Two lamps on a circuit board, one red and one blue, must show as a single dot on the front panel of an indoor device. This piece brings their light to the panel. Heights are along its axis from a flat seat behind the panel, positive outward.

1. The panel's outer face is at +2.6 mm. A 2.0 mm hole runs from there to the seat, which is 4.4 mm across.
2. The board's face is at −8.4 mm. The lamps lie within a 3.5 mm circle on the axis and are up to 1 mm high.
3. The piece is dropped in from behind, and then the board is screwed down.
4. A button's flange, 10.3 mm across, moves beside it; its centre is 8.7 mm from the axis.
5. The dot should look dark when both lamps are off.
6. 100,000 a year.

The piece must carry light, look dark when idle and stay put without a fixing of its own. Smoked polycarbonate does the first two, injection-moulded as one round piece. Its tint must be light, for the lamps shine through 9.6 mm of it: a grade that passes half the light at 3 mm passes only about a tenth here. Try the tint with the real lamps before it is fixed.

A 1.9 mm stem fills the panel's hole and ends 0.1 mm below the outer face. Behind it the body steps out to 3 mm, and this shoulder rests on the seat. At the other end a bell, about 6 mm across, stops 0.15 mm short of the board. So the board shuts the piece in, with only that much play, and no glue or clip is needed.

The bell's recess is 4 mm across and leaves 1.3 mm above the board, which clears lamps of 1 mm. Both colours enter the same roof and leave by the same stem. Between shoulder and bell the stalk is only 3 to 3.2 mm thick, which keeps it 1.9 mm or more from the button's flange.

The part in FreeCAD (millimetres):

```python
"""Light guide."""

import FreeCAD as App
import Part
from FreeCAD import Vector

BODY_D = 51.6
GUIDE_D = 2
SEAT_Y = -23.2  # the guide's seat; Y runs from the middle of the device, negative toward the panel
SLIP = 0.1  # of fittings that are shut in
BOARD_Y, BOARD_T = -13.6, 1.2  # its back face
BOARD_FRONT = BOARD_Y - BOARD_T


def turned(corners):
    """A round piece about z from its half section, (radius, z)."""
    points = [Vector(r, 0, z) for r, z in corners]
    face = Part.Face(Part.makePolygon(points + points[:1]))
    return face.revolve(Vector(0, 0, 0), Vector(0, 0, 1), 360)


PANEL_T = BODY_D / 2 + SEAT_Y
FITTING_END = SEAT_Y - BOARD_FRONT + 0.15  # the guide stops 0.15 short of the board, which shuts it in


def make_light_guide():
    """Its bell stands over the lamps."""
    r, top, roof = (GUIDE_D - SLIP) / 2, PANEL_T - 0.1, FITTING_END + 1.15
    return turned([(0, top), (r - 0.15, top), (r, top - 0.15), (r, 0), (1.5, 0), (1.6, roof + 1.1), (3, roof + 1.1), (3.05, FITTING_END), (2.05, FITTING_END), (2, roof), (0, roof)])


result = make_light_guide()
Part.show(result)
```
